Work up to 100 mm high travels on a table under the vertical housing of a glue robot's head, 125 mm below the housing's end, and this plate closes that end, holds the front cover's foot and takes the screw that tensions the lift belt. Measured forward from the housing's back and sideways from its middle, the housing is 82 mm wide with M3 threads at 7 and 34 mm, ±37.75 mm; the cover's inside stands at 75 mm, flat to ±29 mm and then sloping back to 66 mm at ±40 mm, with M3 screws at ±13.5 mm, 4 mm below the housing's end. The belt's idler fork has an M3 thread facing down at 11 mm, 10.5 mm right, and the belt carries 35 N in each of its two runs; 300 plates a year.

Every millimetre of thickness comes off the height left for the work, yet the cover screws into this plate's front edge. I settle on 8 mm: an M3 thread in the edge keeps 2.5 mm of metal on each side, and with button heads 1.65 mm high underneath, 125 − 8 − 1.65 = 115 mm stay free over the table.

The tension screw pulls the fork down with 2 × 35 = 70 N. Its head bears upward on the plate and so presses it against the housing, so the four corner screws don't carry it. The head is sunk 3.5 mm, so it doesn't cost any height, and 4.5 mm remains above it.

The plate keeps the full 82 mm width well past the housing, then tapers to a nose 57.6 mm wide. The cover seats on the flat of the nose while its sloping sides clear by 0.4 mm, so a small bending error can't hold it off. Milled from 6061, anodised.

The model, in FreeCAD:

```python
"""Z bottom plate."""

import FreeCAD as App
import Part
from FreeCAD import Vector

REAR = Vector(-1, 0, 0)
UP = Vector(0, 0, 1)
BOTH = (-1, 1)
CLEAR = {3: 3.4, 4: 4.5, 5: 5.5, 6: 6.6, 8: 9}
COUNTERBORE = {3: 6.5, 4: 7.5, 5: 9.5, 6: 11, 8: 14}
TROUGH_Z = 6
FORK_FOOT = 10
DRAW_SCREW_Z = TROUGH_Z + FORK_FOOT / 2  # an M3 screw draws the fork back until the belt carries 35 N a run
COVER_T = 1.5
Z_REAR = 146
Z_HALF = 41
Z_WALL = 6.5
Z_BOTTOM = 300
Z_END_T = 8
Z_BELT_Y = 10.5
Z_END_SCREWS = [(x, s * (Z_HALF - Z_WALL / 2)) for x in (153, 180) for s in BOTH]
Z_COVER = [(213, -Z_HALF), (222.5, -30), (222.5, 30), (213, Z_HALF)]
Z_COVER_SCREW_Y = 13.5


def drill(shape, points, way, d, depth):
    return shape.cut([Part.makeCylinder(d / 2, depth, Vector(*p), way) for p in points])


def counterbore(shape, points, way, thread, depth, sunk):
    shape = drill(shape, points, way, CLEAR[thread], depth)
    return drill(shape, points, way, COUNTERBORE[thread], sunk)


def prism(corners, length):
    points = [Vector(x, y, 0) for x, y in corners]
    return Part.Face(Part.makePolygon(points + points[:1])).extrude(Vector(0, 0, length))


Z_DRAW_SCREW = (Z_REAR + DRAW_SCREW_Z, Z_BELT_Y, Z_BOTTOM - 4.5)


def z_end_plate(rear):
    """x from the housing's back; z = 0 is the plate's underside."""
    nose = Z_COVER[1][0] - COVER_T
    corners = [(rear, -Z_HALF), (nose - 10.5, -Z_HALF), (nose, -28.8), (nose, 28.8), (nose - 10.5, Z_HALF), (rear, Z_HALF)]
    plate = prism([(x - Z_REAR, y) for x, y in corners], Z_END_T)
    # upright edges at the rear
    edges = [e for e in plate.Edges
             if abs(e.CenterOfMass.x - (rear - Z_REAR)) < 1e-4 and abs(e.CenterOfMass.z - Z_END_T / 2) < 1e-4]
    plate = plate.makeFillet(1, edges)
    plate = drill(plate, [(x - Z_REAR, y, 0) for x, y in Z_END_SCREWS], UP, CLEAR[3], Z_END_T)
    return drill(plate, [(nose - Z_REAR, s * Z_COVER_SCREW_Y, Z_END_T / 2) for s in BOTH], REAR, 3, 11)


x, y, z = Z_DRAW_SCREW
plate = z_end_plate(Z_REAR)
plate = counterbore(plate, [(x - Z_REAR, y, 0)], UP, 3, Z_END_T, z - Z_BOTTOM + Z_END_T)  # tensions the Z belt

result = plate
Part.show(result)
```
